A container's lid is held shut by a sliding bolt in the body. The lid needs a catch for it, which also shows two sensors that it is shut.

Datum: the end of the lid's left screw boss, lid shut; seen from the front, x right, y toward the viewer, z up.

- A second boss stands at x = 16. Both take 2.9 mm screws from below.
- The bolt comes from the left to x = −0.5. It covers y = −12 to 2, and its underside is at z = −40. Its top is bevelled, and it can retreat 6 mm.
- Two inductive sensors, M8, face up at x = 28 and 46, y = 0, z = −44.5. They see metal within 3 mm.
- A key cam turns about x = 13, z = −35, forward of y = −3.5. Near its axis it needs 5 mm of room all round. Its arm reaches 22 mm from the axis: it stands upright, and a quarter turn of the key swings it left onto the bolt's bevel.
- Someone may pull the locked lid with 200 N.
- Yearly need: 500.

The catch must hang from the bosses, reach under the bolt and cover the sensors, yet leave the cam free. A channel open to the front does this with two bends in 2.5 mm stainless sheet, which resists wear from the bolt.

Its toe lies 0.4 mm under the bolt and overlaps it by 5 mm, less than the bolt's 6 mm stroke, so the bolt can clear it. As the lid closes, the toe's edge pushes the bolt back on its bevel.

Under the bolt the toe ends at y = −5, 1.5 mm behind the cam's room. From x = 22 it runs on to y = 6 and covers both sensors, 1.6 mm above their faces.

A 200 N pull acts about 7 mm from the upright leg. If 12 mm of the toe's width carries it, the stress is 1,400 / (12 × 2.5² / 6) = 112 MPa, about half the sheet's yield.

CAD program (OpenSCAD, mm):

```openscad
// Striker.

$fn = 96;
eps = 0.01;

CLEAR_3 = 3.4;  // ISO 273 clearance hole
LOCK_Z = 405;
SOLENOID_X = 5.5;
LATCH_Y = -263;
BOLT_H = 8;
BOLT_OUT = 9;
BOLT_BITE = 5;
BOLT_Z = LOCK_Z - 1;
SENSOR_X = [43, 61];  // lid sensors
SENSOR_Y = -268;
STRIKER_T = 2.5;
STRIKER_Y = [-250, -274];
STRIKER_ROOT = 440;
STRIKER_SCREW_X = [15, 31];
STRIKER_X = [SOLENOID_X + BOLT_OUT - BOLT_BITE, SENSOR_X[0] - 6, SENSOR_X[1] + 6];  // its left edge, the step in its toe, its right edge
STRIKER_TOE = BOLT_Z - BOLT_H / 2 - 0.4;

leg = STRIKER_Y[0];
toe = STRIKER_Y[1];
left = STRIKER_X[0];
step = STRIKER_X[1];
right = STRIKER_X[2];
low = STRIKER_TOE - STRIKER_T;
notch_r = 1.5;

// One side of the folded sheet, from the open end to its two bends of radius r.
module bends(r, end) {
    y = leg - 2 * STRIKER_T;
    z0 = low + 2 * STRIKER_T;
    z1 = STRIKER_ROOT - 2 * STRIKER_T;
    hull() {
        for (z = [z0, z1])
            translate([y, z]) circle(r);
        translate([end, z0 - r]) square([y - end, z1 - z0 + 2 * r]);
    }
}

// Section of the sheet, bent at an inside radius of its thickness.
module folded() {
    difference() {
        bends(2 * STRIKER_T, toe);
        bends(STRIKER_T, toe - 1);
    }
}

// A channel that hangs from two bosses of the lid. Its toe is short under the bolt, to pass the key's cam, and long over the sensors.
// Here the left boss ends at (15, -268, 440), and y points away from the viewer, against the brief's.
module striker() {
    difference() {
        translate([left, 0, 0])
            rotate([90, 0, 90])
                linear_extrude(right - left) folded();

        // short toe under the bolt
        translate([0, 0, low - 1])
            linear_extrude(STRIKER_T + 2)
                offset(r = notch_r) offset(delta = -notch_r)
                    translate([left - 2, toe - 2])
                        square([step - left + 2, LATCH_Y - toe + 2]);

        // screws into the bosses
        for (x = STRIKER_SCREW_X)
            translate([x, SENSOR_Y, STRIKER_ROOT - STRIKER_T - eps])
                cylinder(d = CLEAR_3, h = STRIKER_T + 2 * eps);
    }
}

striker();
```
